- Job: spreads the load of a robot's riser onto a steel gallery and ties it down.
- Above: an eight-sided column, welded on, 1,200 mm across its outer flats with a 10 mm wall. Datum: the column's axis.
- Below: eight M24 anchors on a 1,280 mm circle about that axis, each facing the middle of a column flat.
- Load at an emergency stop: 50 kN m of overturning in any direction, with 26 kN of weight.
- The plate's weight counts, because the riser is craned up with the robot.
- Indoors, oil mist.
- 400 a year.

The anchors decide this plate. Overturning pulls the worst one with 4 × 50 kN m / (8 × 1.28 m) = 19.5 kN, 40 mm outside the column wall.

If about 125 mm of plate width bends there, 20 mm of S235 sees 94 MPa. At 12 mm it would see 260 MPa and yield, so I take 20.

The outline follows the column: eight sides, 1,360 mm across flats, which leaves 40 mm from each anchor's centre to the edge. The corners are rounded to 60 mm. The anchor holes are 26 mm, for some scatter in the gallery.

The middle carries nothing, so a 900 mm opening takes out 100 kg and still leaves 140 mm of plate inside the column wall.

Everything is a flat contour, so the plate is laser cut in one go, with no machining before welding.

CAD program (OpenSCAD, mm):

```openscad
// Foot plate.

$fn = 96;

COLUMN_PLATE_T = 20;
COLUMN_OPENING = 900;
FOOT_PLATE_AF = 1360;
ANCHOR_CIRCLE = 1280;
ANCHOR_COUNT = 8;
ANCHOR_HOLE = 26;  // M24 anchors outside the column
SIDES = 8;
CORNER_R = 60;
eps = 0.1;

module outline() {
    offset(r = CORNER_R)
        offset(delta = -CORNER_R)
            rotate(180 / SIDES)
                circle(d = FOOT_PLATE_AF / cos(180 / SIDES), $fn = SIDES);
}

module foot_plate() {
    difference() {
        linear_extrude(COLUMN_PLATE_T)
            outline();

        translate([0, 0, -eps])
            cylinder(d = COLUMN_OPENING, h = COLUMN_PLATE_T + 2 * eps, $fn = 360);

        for (k = [0 : ANCHOR_COUNT - 1])
            rotate(360 * k / ANCHOR_COUNT)
                translate([ANCHOR_CIRCLE / 2, 0, -eps])
                    cylinder(d = ANCHOR_HOLE, h = COLUMN_PLATE_T + 2 * eps);
    }
}

foot_plate();
```
